- Covers the wiring on the flat underside of a robot's treatment head, and comes off for service.
- Datum: the burner's axis, with x towards the front.
- To cover: a circuit board's bay, 24 x 60 mm, centred at x = −52; a lead pocket 44 mm wide, from x = −45 forward to the nozzle; a cable channel 7 mm wide that runs back to a 12 mm hole at x = −99.
- Two M3 threads at x = −52, 36 mm to each side.
- Keep clear: the nozzle, 76 mm across on the datum axis, and four screw heads of 13.6 mm at x = −81.3 and −116.7, 17.7 mm to each side.
- It faces the patient, so no sharp corners. 200 a year.

This is a flat lid with no load, so one laser-cut blank of 1 mm 5052 aluminium is enough. It is tumbled to take off the burr, then powder coated.

The outline follows what lies above it. A plate 82 mm wide, from x = −66 forward, closes the board's bay and the lead pocket, and leaves 3.3 mm of metal outside each screw hole. A tongue 18 mm wide runs back to x = −109, which covers the channel and the whole of the 12 mm hole. The tongue passes between the screw heads with nearly 2 mm to spare on each side, so those screws can be reached with the lid in place.

At the front an arc of 38.5 mm radius clears the nozzle by 0.5 mm. The outer corners are rounded at 3 mm. Two 3.4 mm holes take the M3 screws.

CAD program (CadQuery, mm):

```python
"""Bay cover. Its upper face, z = 1, lies against the underside of the treatment head."""

import cadquery as cq

HEAD_OFFSET = 99
CRADLE_T = 25
NOZZLE_D = 76
BAY_X = -52
BAY_L = 24
BAY_W = 60
CLEAR = {3: 3.4, 4: 4.5, 5: 5.5, 6: 6.6, 8: 9}
BAY_COVER_SCREWS = [(BAY_X, way * (BAY_W / 2 + 6), -CRADLE_T) for way in (-1, 1)]
BAY_COVER_T = 1
LEAD_BAY = dict(x=-35, l=20, w=44, depth=9)

front = LEAD_BAY["x"] + LEAD_BAY["l"] / 2 - 3
plate_l = front - BAY_X + BAY_L / 2 + 2
tongue_l = HEAD_OFFSET + front + 10

plate = (
    cq.Workplane("XY")
    .center(front - plate_l / 2, 0)
    .rect(plate_l, BAY_W + 22)
    .extrude(BAY_COVER_T)
)
tongue = (
    cq.Workplane("XY")
    .center(front - tongue_l / 2, 0)
    .rect(tongue_l, 18)
    .extrude(BAY_COVER_T)
)
nozzle = cq.Workplane("XY").circle(NOZZLE_D / 2 + 0.5).extrude(BAY_COVER_T)
screws = (
    cq.Workplane("XY")
    .pushPoints([at[:2] for at in BAY_COVER_SCREWS])
    .circle(CLEAR[3] / 2)
    .extrude(BAY_COVER_T)
)

cover = plate.union(tongue).cut(nozzle).edges("|Z").fillet(3).cut(screws)

result = cover
```
